Each panel of a submersible's trim wing hangs on a cross shaft that runs beneath it. Brackets join the two, and the panel turns with the shaft.

All sizes are from the shaft's axis.

- Shaft: 65 mm ground stainless bar, slid in from the side.
- Panel: its flat underside lies 40 mm above the axis. It is 40 mm thick HDPE, with M10 threads 30 deep at 58 mm fore and aft.
- M10 cap screws go in from below; their heads are 16 mm across.
- A wave slap of 10 kPa loads the worst bracket with 5 kN, up or down.
- The bracket must not creep along the shaft.
- Permanently in sea water or spray.

Eight are needed a year.

The bracket is a slice across the shaft: an eye below, and a foot above that spreads under the panel. That outline can be cut from one plate, so I use 20 mm 316 and bore the eye to 65 mm afterwards for a close fit on the shaft.

The eye is 90 mm across, which leaves 12.5 mm of wall. Over the shaft only 7.5 mm remains up to the panel, so the foot is 150 mm long and carries its screws outside the eye. It is 15 mm thick. Each screw pulls 2.5 kN, 13 mm from the eye's flank: 33 N m over 750 mm³, or 44 MPa. At 58 mm out, the 16 mm screw heads clear the flank by 5 mm.

The screws' 11 mm holes run down the middle of the plate's thickness. A third hole, tapped M8 from below through the eye's wall, takes a screw that presses on the shaft and stops the bracket creeping.

CAD program (OpenSCAD, mm):

```openscad
// Wing hanger. The shaft's axis is at the origin, and the panel lies on its foot; a screw from below locks it.

$fn = 96;
eps = 0.01;

SIDES = [1, -1];  // fore, aft
CLEAR_10 = 11;  // ISO 273 clearance hole
HEAD_TOP = 3070;
WING_PIVOT = [-3600, 3030];
WING_SHAFT = [65, 1800];
HANGER = [150, 15, 90, 20];
HANGER_SCREWS = 58;

length = HANGER[0];
foot = HANGER[1];
boss = HANGER[2];
thick = HANGER[3];
rise = HEAD_TOP - WING_PIVOT[1];

// Points on the fore side, and their mirror images in the order that closes an outline.
function both(points) = concat(
    points,
    [for (i = [len(points) - 1 : -1 : 0]) if (points[i][0] != 0) [-points[i][0], points[i][1]]]
);

// A cylinder from the point down along -y.
module bore(point, d, depth) {
    translate(point) rotate([90, 0, 0]) cylinder(d = d, h = depth);
}

module profile() {
    difference() {
        union() {
            difference() {
                circle(d = boss);
                translate([-boss, eps]) square([2 * boss, boss]);
            }
            polygon(both([
                [boss / 2, 0],
                [boss / 2, rise - foot],
                [length / 2, rise - foot],
                [length / 2, rise]
            ]));
        }
        circle(d = WING_SHAFT[0]);
    }
}

module hanger() {
    difference() {
        linear_extrude(height = thick) profile();
        for (k = SIDES)
            bore([k * HANGER_SCREWS, rise + eps, thick / 2], CLEAR_10, foot + 2 * eps);
        bore([0, 0, thick / 2], 8, boss);
    }
}

hanger();
```
